Background: a truck's lift chain ends in an M16 rod that passes down through a fixed steel block. If the chain goes slack, a spring pushes the rod down 18 mm and a sensor notices. This part sits on the rod under the block, together with the spring. Datum: the block's underside.

- With the chain taut it carries the chain's 8.1 kN from the nut below up into the block, past the spring.
- Spring: 21.5 inside, 26.5 outside, 34 long when the chain is taut. It presses on the block above and on this part below.
- The sensor's steel disc is clamped between this part and the nut; its top must lie 40 below the block when taut.
- The sensor, 12 in diameter, stands 38 from the rod's axis. No metal within 12 of it.
- Needed: 400 a year.

A taut chain must not hang on a spring, so the part is a cup: the spring sits inside, and the rim bears solidly on the block.

The height of 40 puts the disc where the sensor wants it. Less the spring's 34, that leaves a 6 mm floor with a 16.5 hole for the rod. The bore is 29, which gives the spring 1.25 all round and keeps it upright. The outside is 36, so the sensor has 38 - 6 - 18 = 14 mm free.

The chain's pull gives 8,100 / 311 = 26 MPa on the rim, and 15 MPa of shear where the floor meets the wall. The floor's bending is the worst: the nut pushes at about 20 diameter and the wall holds at 32.5, which is a lever of 6.25. Taken as a plain ring from 16.5 to 36 diameter and 6 thick, without the wall's help, the floor sees most at the hole's edge: 6 x 8,100 x 6.25 / (2 pi x 6 x 6 x 8.25 x ln(36 / 16.5)) = 209 MPa. C45 yields above 300, which leaves a factor of 1.4, and the wall adds to that.

Everything is round about one axis, so I turn, drill and bore it from bar, part it off and face it. Zinc plating keeps it from rusting to the block.

CAD program (FreeCAD, mm):

```python
"""Slack cup. Its rim bears up against the anchor block while the chain is taut.

z = 0 is the cup's underside, on the disc; the block's underside is then z = 40.
"""

import FreeCAD as App
import Part
from FreeCAD import Vector

ANCHOR_M = 16
CUP_D, CUP_BORE, CUP_H, CUP_FLOOR = 36, 29, 40, 6


def half_section(*points):
    """The face to revolve about z, through points (diameter, z)."""
    corners = [Vector(d / 2, 0, z) for d, z in points]
    return Part.Face(Part.makePolygon(corners + corners[:1]))


cup = half_section((ANCHOR_M + 0.5, 0), (CUP_D, 0), (CUP_D, CUP_H), (CUP_BORE + 1, CUP_H), (CUP_BORE, CUP_H - 0.5), (CUP_BORE, CUP_FLOOR), (ANCHOR_M + 0.5, CUP_FLOOR)).revolve(Vector(0, 0, 0), Vector(0, 0, 1), 360)

result = cup
Part.show(result)
```
